Gripping faces are wanted for a robot hand with two parallel metal fingers. Each finger offers a flat inner face 16 mm wide. Measured from the fingertip, the first 39 mm is unbroken; beyond that a slot for the linkage begins. With the hand shut, the two metal faces stand 4 mm apart, and the gripping faces should then just meet.

The hand holds items of up to 1.4 kg, mostly cartons and plastic cases, by friction alone. Count on 30 N from each finger. The faces will wear, and a technician should be able to renew them on site. Use is indoors, with some oil from handled parts. The fleet takes 400 a year, spares not included.

Half of the 4 mm gap goes to each finger, so the pad is 2 mm thick. To carry 1.4 kg, two faces pressed with 30 N need a friction of 13.7 / 60 = 0.23. Bare metal on a glossy carton comes too close to that. Rubber leaves a margin for jerks, and NBR tolerates the oil.

I make the pad 16 mm wide, the full width of the finger, and 30 mm long from the tip. That ends 9 mm short of the linkage slot, so the whole back is supported. At 30 N the mean pressure is only 0.06 MPa, gentle enough for cartons.

The shape is a plain rectangle with 2 mm corner radii, since a sharp corner is where a glued pad starts to peel. It is cut from sheet by laser without any tool. Being symmetrical, it fits any finger either way round. It is bonded on, and a worn one is scraped off and replaced.

CAD program (CadQuery, mm):

```python
"""Finger pad."""

import cadquery as cq

FINGER_T = 16
PAD = 30
PAD_T = 2

result = (
    cq.Workplane("XY")
    .rect(PAD, FINGER_T)
    .extrude(PAD_T)
    .edges("|Z")
    .fillet(2)
)
```
